We need the front cover of a small humanoid robot's trunk. Datum: midway between the hip roll axes, in mm, z up.

- The frame's front plate has its outer face 17.7 ahead. Screws can come through it from behind at x ±32, z 74.5 and x ±39, z 26.
- The back cover meets yours in the plane 3 ahead of the datum: 92 wide, top at z 87.
- Shoulder plates, with their screw heads, stand out through both sides to x 46.3, from z 29.5 to 70.5, up to 16.5 ahead.
- The head's 25 mm neck turns 3 ahead of the datum, from z 76.5 up. The head's rounded underside, 54 wide, begins at z 84.
- The head servo stands out through the front plate to 32 ahead, at x ±10, from z 33 to 69 with the screws under it.
- An infrared receiver looks forward at x 0, z 58; its lens is 35.5 ahead.
- A radio board, 18 x 24, is taped inside, its antenna 15 clear of the plate.
- Hip brackets and their screws reach 24.5 ahead below z 12.
- The battery's door, x ±13 and up to z -3.5, slides forward to 25.7 ahead as it comes off. Its screws, at x ±7.5, z -8.4, are driven from ahead.

The robot falls on its chest, with about 27 N. Indoors; 600 a year; it's the face of the product.

A visible cover with bosses and windows, 600 times a year, suits injection moulding. ABS takes knocks, and a 1.8 mm wall is used throughout, but for pockets at the four screw bosses.

The front is a shallow dome that reaches 38.5 mm ahead, which leaves about 1 mm between its inside and the receiver's lens. A 2.4 mm hole lets the receiver see out.

Side windows run from z 27.5 to 71 and 17.2 mm forward, which makes room for the shoulder plates and their screws. They are open at the parting edge, so the mould needs no slides. Below z 12.5 only a bib remains, at least 26.5 mm ahead, clear of the hip brackets and, by 0.8 mm, of the battery's door. A scooped collar frees the head.

Four bosses stand on the front plate and take tapping screws from behind, so none show. Two more, at x ±6, only rest on the plate and pass a landing on the belly into the frame. A flat land on the domed inside takes the radio's tape.

Thick plastic behind the visible face leaves sink marks on it. Cores 16.5 mm deep would do for the screws, but would leave 3.7 mm at x ±6, 3.1 mm at the upper screws and 2.3 mm at the lower ones, so all cores run through the bosses to the wall.

The two bosses at x ±6 take no screws, so wide cores thin their walls to 1.2 mm at the foot, where about 1.1 mm is usual, and the 1.8 mm wall closes them. At the plate their walls are 0.8 mm thick; 27 N on one of them alone is about 2 MPa, which ABS bears easily.

The upper screws need a boss wall of 1.7 mm, which the draft widens to 2.2 mm at the foot; at the lower ones it is 1.7 mm there. These four bosses therefore stand in pockets 0.5 mm deep and about 0.75 mm wider all round, which leave 1.3 mm of wall round the foot and behind the core. Such thick boss walls can still mark the face faintly, so the outside has a fine spark texture, VDI 3400 no. 24, to hide what marks remain; the sides' 1° draft still releases it. The back cover's designer is asked for the same texture, so that the two match.

CAD program (build123d, mm):

```python
"""Chest shell; its outside has a spark texture, VDI 3400 no. 24."""

import functools
import math
from build123d import *

NECK_Y, NECK_Z = -3, 73.5  # the neck's axis, and the face of the head servo's horn
RIGHT, LEFT = -1, 1
SIDES = {RIGHT: "right", LEFT: "left"}
FRONT = -1
SERVO_FACE = 16.5  # middle to either face of the case
SHEET = 1.21  # stock gauge for 1.2
M2_CLEAR = 2.4
FRAME_Y = SERVO_FACE + SHEET  # outer face of the front and back plates
SIDE_NUTS = [(37, 37), (37, 63)]
CHEST_SCREW, WAIST_SCREW, CHEST_PROP = (32, 74.5), (39, 26), (6, 29.5)  # no screw head stands in the battery's bay
POST_L = 12
WALL, BOSS_WALL, DRAFT, SEAM = 1.8, 1.4, 1, 0.1
SHIELD_W, SHIELD_TOP, SHIELD_BOTTOM, SHIELD_TOP_R, SHIELD_BOTTOM_R = 92, 87, -6, 13, 40
CHEST_DEPTH, CHEST_RIM, CHEST_DOME, CHEST_APEX = 38.5, 11, 600, 55
BACK_DEPTH, BACK_RIM, BACK_FLOOR_R = 47.5, 8, 3
WAIST_Z, BIB_Y = 12.5, 26.5  # the shells end at the waist, but for the bib in front of the hips
WAIST_OPENING = (75, 33)
WINDOW_Y, WINDOW_FROM, WINDOW_TO = 17.2, 27.5, 71
ARM_NOTCH = (33.5, 52, 59)  # depth, from and to; its end lies outside the shoulder bracket's sweep
COLLAR_MID = [(0, 79.5), (12, 79.7), (22, 81), (28.5, 84.5), (31, 93)]
COLLAR_FRONT = [(0, 70.5), (12, 73.6), (23, 77), (30.5, 81), (34, 93)]
COLLAR_BACK = [(0, 77.5), (12, 78), (22, 79.7), (29.5, 83.5), (32.5, 93)]
COLLAR_EDGE, NECK_HOLE, NECK_HOLE_TOP = 2, 26.4, 80
CHEST_HOLE_D, CHEST_HOLE_Z = 2.4, 58
CHEST_BOSS_D, CHEST_PILOT, CHEST_PILOT_L = 5.8, 2.3, 21  # the cores run through the bosses, and the wall closes them
PROP_CORE = 4.2  # the props take no screws, so their walls are thin
POCKET_W, POCKET_DEPTH = 2, 0.5  # the screw bosses stand in pockets that much wider than their mouths
WAIST_STEP = 4.5  # the thin cores of the two waist bosses are stepped to a clearance hole this deep
RADIO_AT, RADIO_SEAT = (-25, 52), 0.4  # a flat land inside the chest, which keeps the antenna 15 from the front plate
WELL_D = 5.8
SWITCH_AT, SWITCH_CUT = (0, 49), (13.6, 8.5)  # rocker cut-out 13.5 x 8.5, 0.1 longer for this wall
RECESS, RECESS_R, RECESS_DEPTH, RECESS_SLOPE = (24, 14), 3, 4.7, 10  # the rocker lies 1 below the back, on which the robot falls and rolls
SWITCH_Y = BACK_DEPTH - RECESS_DEPTH
CHARGE_AT, CHARGE_HOLE, CHARGE_FLATS, SERIAL_AT, SERIAL_HOLE = (-23, 67.5), 8.2, 7.45, (23, 67.5), 6.2  # the flats key the charge socket
SOCKET_RECESS, SOCKET_DEPTH = 15.2, 3.7  # the jack lies 1 below the back too, with room for an 8 mm socket wrench on its nut
SOCKET_Y = BACK_DEPTH - SOCKET_DEPTH
SPEAKER_AT, SPEAKER_SEAT = (0, 28), 1
GRILLE = [(-6, 8), (-3, 13), (0, 14), (3, 13), (6, 8)]  # height and length of each slot
GRILLE_SLOT = 1.5
HEAD_BOSS_D = 4.4
HEAD_PILOT = 1.8
MODULE = (18, 24, 2)
SPEAKER_D = 20  # outside diameter
UP, DOWN = (Align.CENTER, Align.CENTER, Align.MIN), (Align.CENTER, Align.CENTER, Align.MAX)


def both_sides(points):
    return [(s * x, y) for x, y in points for s in SIDES]


def across(y):
    """The plane at y in which a sketch has the trunk's x and z; it looks forward."""
    return Plane.XZ.offset(-y)


def drafted(outline, y0, y1, angle=DRAFT):
    """An outline in x and z, drawn from y0 to y1 and narrowing on the way."""
    way = (0, math.copysign(1, y1 - y0), 0)
    with BuildPart() as drawn:
        for face in (across(y0) * outline).faces():
            add(Solid.extrude_taper(face if face.normal_at().Y * way[1] > 0 else -face, Vector(way) * abs(y1 - y0), angle))
    return drawn.part


def patch(x, z, wide, high):
    with BuildSketch() as outline, Locations((x, z)):
        Rectangle(wide, high)
    return outline.sketch


def pin(x, z, y0, y1, d, angle=DRAFT):
    """A round core or boss along y: d across at y0, and wider toward y1 by the angle."""
    long = abs(y1 - y0)
    return Solid.make_cone(d / 2, d / 2 + long * math.tan(math.radians(angle)), long, Plane((x, y0, z), z_dir=(0, y1 - y0, 0)))


def collar(half_line, inset, y):
    """Section of the scoop round the neck, sunk by inset."""
    line = [Vector(x, y, z) for x, z in [(-x, z) for x, z in half_line[:0:-1]] + half_line]
    ways = [((p - a).normalized() + (b - p).normalized()).normalized() for a, p, b in zip(line, line[1:], line[2:])]
    ways = [(line[1] - line[0]).normalized(), *ways, (line[-1] - line[-2]).normalized()]
    line = [p + Vector(w.Z, 0, -w.X) * inset for p, w in zip(line, ways)]
    return Wire([Edge.make_spline(line, parameters=list(range(len(line)))), Edge.make_line(line[-1], line[0])])


def switch_recess(inset):
    """The hollow in which the main switch lies, or with inset the room that its wall takes; its floor is as thin as the switch's snaps ask."""
    with BuildSketch() as mouth, Locations(SWITCH_AT):
        RectangleRounded(RECESS[0] + 2 * inset, RECESS[1] + 2 * inset, RECESS_R + inset)
    with BuildPart() as recess:
        add(drafted(mouth.sketch, BACK_DEPTH + 1, SWITCH_Y - min(inset, BOSS_WALL), RECESS_SLOPE))
        fillet(recess.edges().group_by(Axis.Y)[0], 0.5 + inset)
    return recess.part


def socket_recess(at, inset):
    """The hollow in which a socket lies, or with inset the room that its wall takes."""
    with BuildPart() as recess:
        add(pin(*at, BACK_DEPTH + 1, SOCKET_Y - inset, SOCKET_RECESS + 2 * inset, -RECESS_SLOPE))
        fillet(recess.edges().group_by(Axis.Y)[0], 0.5 + inset)
    return recess.part


def radio_seat():
    """The plane of the radio's land, square to the chest's dome; its z looks inward and its y up."""
    (x, z), r = RADIO_AT, CHEST_DOME - WALL - RADIO_SEAT
    out = Vector(x, -math.sqrt(r ** 2 - x ** 2 - (z - CHEST_APEX) ** 2), z - CHEST_APEX)
    return Plane(Vector(0, CHEST_DOME - CHEST_DEPTH, CHEST_APEX) + out, out.cross(Vector(0, 0, 1)), -out)


@functools.cache
def trunk_skin(half, inset=0):
    """The outer body of the chest or the back, or with inset the room in it; it starts 1 beyond the parting."""
    depth, rim, scoop = (CHEST_DEPTH + 0.1, CHEST_RIM, COLLAR_FRONT) if half == FRONT else (BACK_DEPTH, BACK_RIM, COLLAR_BACK)
    with BuildSketch() as shield:
        with Locations((0, (SHIELD_TOP + SHIELD_BOTTOM) / 2)):
            Rectangle(SHIELD_W - 2 * inset, SHIELD_TOP - SHIELD_BOTTOM - 2 * inset)
        fillet(shield.vertices().group_by(Axis.Y)[0], SHIELD_BOTTOM_R - inset)
        fillet(shield.vertices().group_by(Axis.Y)[-1], SHIELD_TOP_R - inset)
    with BuildPart() as skin:
        add(drafted(shield.sketch, NECK_Y - half, half * (depth - inset)))
        fillet(skin.edges().group_by(Axis.Y)[0 if half == FRONT else -1], rim - inset)
        if half == FRONT:
            with Locations((0, CHEST_DOME - CHEST_DEPTH, CHEST_APEX)):
                Sphere(CHEST_DOME - inset, mode=Mode.INTERSECT)
        else:
            split(bisect_by=Plane((0, NECK_Y, WAIST_Z + inset), z_dir=Vector(0, 0, 1).rotate(Axis.X, DRAFT)))
            fillet([e for e in skin.faces().sort_by(Axis.Z)[0].edges() if e.center().Y > 0], BACK_FLOOR_R - inset)
            add([switch_recess(inset), socket_recess(CHARGE_AT, inset), socket_recess(SERIAL_AT, inset)], mode=Mode.SUBTRACT)
        add(Solid.make_loft([collar(COLLAR_MID, inset, NECK_Y - 2 * half), collar(scoop, inset, half * (depth + 1))], ruled=True), mode=Mode.SUBTRACT)
        if half == FRONT and not inset:
            fillet([e for e in skin.edges(Select.LAST) if e.center().Y < 2 * NECK_Y], COLLAR_EDGE)
    return skin.part


@functools.cache
def trunk_openings(half):
    """Windows and holes that the core's steel keeps open in the chest or the back."""
    start, inside, outside = NECK_Y - 2 * half, BACK_DEPTH - WALL - 0.5, BACK_DEPTH + 0.5
    with BuildPart() as openings:
        for s in SIDES:
            add(drafted(patch(s * SHIELD_W / 2, (WINDOW_FROM + WINDOW_TO) / 2, 4 * WALL, WINDOW_TO - WINDOW_FROM), start, half * WINDOW_Y))
        with Locations((0, NECK_Y, NECK_Z)):
            Cylinder(NECK_HOLE / 2, NECK_HOLE_TOP - NECK_Z, align=UP)
        if half == FRONT:
            add(drafted(patch(0, 0, SHIELD_W, 2 * WAIST_Z), start, -BIB_Y))
            add(pin(0, CHEST_HOLE_Z, -CHEST_DEPTH - 0.5, WALL + 0.5 - CHEST_DEPTH, CHEST_HOLE_D))
        else:
            depth, low, high = ARM_NOTCH
            for s in SIDES:
                add(drafted(patch(s * SHIELD_W / 2, (low + high) / 2, 3.5 * WALL, high - low), start, depth))
            add(drafted(patch(0, WAIST_Z, WAIST_OPENING[0], 4 * WALL), start, WAIST_OPENING[1]))
            extrude(across(SWITCH_Y + 0.5) * patch(*SWITCH_AT, *SWITCH_CUT), BOSS_WALL + 1)
            with BuildSketch(across(SOCKET_Y + 0.5)):
                with Locations(CHARGE_AT):
                    Circle(CHARGE_HOLE / 2)
                    Rectangle(2 * CHARGE_HOLE, CHARGE_FLATS, mode=Mode.INTERSECT)
                with Locations(SERIAL_AT):
                    Circle(SERIAL_HOLE / 2)
            extrude(amount=WALL + 1)
            with BuildSketch(across(inside)):
                for rise, long in GRILLE:
                    with Locations((SPEAKER_AT[0], SPEAKER_AT[1] + rise)):
                        SlotOverall(long, GRILLE_SLOT)
            extrude(amount=inside - outside)
    return openings.part


@functools.cache
def trunk_bosses(half):
    """What stands inside the chest or the back, rooted halfway into its wall."""
    with BuildPart() as bosses:
        if half == FRONT:
            for places, d, pilot in (([CHEST_SCREW], CHEST_BOSS_D, CHEST_PILOT), ([CHEST_PROP], CHEST_BOSS_D, PROP_CORE), ([WAIST_SCREW], HEAD_BOSS_D, HEAD_PILOT)):
                add([pin(x, z, -FRAME_Y, -CHEST_DEPTH, d) for x, z in both_sides(places)])
                add([pin(x, z, -FRAME_Y - CHEST_PILOT_L, -FRAME_Y, pilot - 0.28, DRAFT / 2) for x, z in both_sides(places)], mode=Mode.SUBTRACT)
            add([pin(x, z, -FRAME_Y - WAIST_STEP, -FRAME_Y, M2_CLEAR, DRAFT / 2) for x, z in both_sides([WAIST_SCREW])], mode=Mode.SUBTRACT)
            with Locations(radio_seat()):
                Box(MODULE[0] + 1, MODULE[1] + 1, WALL / 2, align=DOWN)
        else:
            add([pin(x, z, FRAME_Y + POST_L, BACK_DEPTH, WELL_D + 2 * BOSS_WALL) for x, z in both_sides(SIDE_NUTS)])
            seat = BACK_DEPTH - WALL - SPEAKER_SEAT
            with Locations(across(BACK_DEPTH)), Locations(SPEAKER_AT):
                Cylinder(SPEAKER_D / 2 + BOSS_WALL, BACK_DEPTH - seat + SPEAKER_SEAT, align=UP)
                Cylinder(SPEAKER_D / 2 - BOSS_WALL, BACK_DEPTH - seat, align=UP, mode=Mode.SUBTRACT)
            with Locations(across(seat)), Locations(SPEAKER_AT):
                Cylinder(SPEAKER_D / 2 + 0.15, SPEAKER_SEAT, align=UP, mode=Mode.SUBTRACT)
        add(trunk_skin(half, WALL / 2), mode=Mode.INTERSECT)
    return bosses.part


def boss_pockets():
    """Pockets in the chest's wall, in which the screw bosses stand; they thin it there, against sink marks on the face."""
    with BuildPart() as pockets:
        for at, d in ((CHEST_SCREW, CHEST_BOSS_D), (WAIST_SCREW, HEAD_BOSS_D)):
            add([pin(x, z, -CHEST_DEPTH, -FRAME_Y, d + POCKET_W) for x, z in both_sides([at])])
        add(trunk_skin(FRONT, WALL - POCKET_DEPTH), mode=Mode.INTERSECT)
    return pockets.part


half = FRONT

with BuildPart() as shell:
    add(trunk_skin(half))
    add(trunk_skin(half, WALL), mode=Mode.SUBTRACT)
    add(trunk_openings(half), mode=Mode.SUBTRACT)
    add(boss_pockets(), mode=Mode.SUBTRACT)
    add(trunk_bosses(half))
    split(bisect_by=Plane((0, NECK_Y + half * SEAM, 0), z_dir=(0, half, 0)))

result = shell.part
```
